- Guides a return rocket off its lander, takes the push of a spring and is held by a lock. Four a year.
- Datum: the top of the rocket's deck, 5052-H32 aluminium 6 mm thick, with a 38.9 mm hole; the pin goes in from above.
- Under the deck it enters a cup of 40 mm bore, whose rim touches the deck's underside.
- The spring, 37 mm in outside diameter, meets the pin's end 88 mm below the datum and pushes with 185 N.
- The lock is a 6 mm pin, square to the axis, 34 mm below the datum. It reaches to 13.5 mm from the axis, and must enter without being aimed.
- The rocket has to be guided over its first 80 mm.

The pin is a plain round part with a head and a groove, turned from 6061-T6 bar, which welds to the deck. At 38.5 mm it passes the deck's hole with 0.2 mm all round and the cup with 0.75 mm. It reaches 82 mm into the cup, so it still guides at the end of the 80 mm stroke, and its end covers the spring.

The head is 50 mm across and rests on the deck with a ledge of about 4.5 mm inside its chamfer, where the weld goes; it is 30 mm high.

The lock's groove is 8 mm wide for a 6 mm pin, so the lock enters despite small errors of height. Its middle is 33.5 mm down, half a millimetre above the lock's, so the rocket can lift only 0.5 mm before the lock holds it. The 185 N press the groove's flat lower flank against the lock's round side, along about 5 mm. By Hertz that is some 470 MPa with a steel lock, near the 490 MPa at which 6061-T6 begins to yield under a line, so the flank takes a faint mark at most.

The groove runs all round, so the lock needs no aiming. A cross hole would point one way only, and nothing sets the round pin's turn in the deck: welded about 2.5 degrees out, it would keep the lock from going in. The groove is 24 mm across its bottom. That clears the lock's tip by 1.5 mm, or by 0.75 mm with the pin hard against the cup's side.

The part in CadQuery (millimetres):

```python
"""Guide pin. Welded into the rocket's deck, whose top is z = 0; the lock pin goes into its groove, at any turn."""

import cadquery as cq

ROCKET_DECK_Z = 1518
ROCKET_T = 6
CUP_D = 56
GUIDE_D = 38.5
GUIDE_END = 1436
LOCK_Z = 1490
GROOVE_W, GROOVE_D = 8, 24  # the lock's groove: its width, and the diameter of its bottom

top, r = ROCKET_DECK_Z + ROCKET_T, GUIDE_D / 2
low = LOCK_Z + 0.5 - top - GROOVE_W / 2

head = cq.Workplane("XY").circle(CUP_D / 2 - 3).extrude(30).edges("%CIRCLE").chamfer(1)
shank = (
    cq.Workplane("XY", origin=(0, 0, GUIDE_END - top))
    .circle(r)
    .extrude(top - GUIDE_END)
    .faces("<Z")
    .edges()
    .chamfer(1)
)
groove = cq.Workplane("XY", origin=(0, 0, low)).circle(r + 1).circle(GROOVE_D / 2).extrude(GROOVE_W)
pin = head.union(shank).cut(groove)

result = pin
```
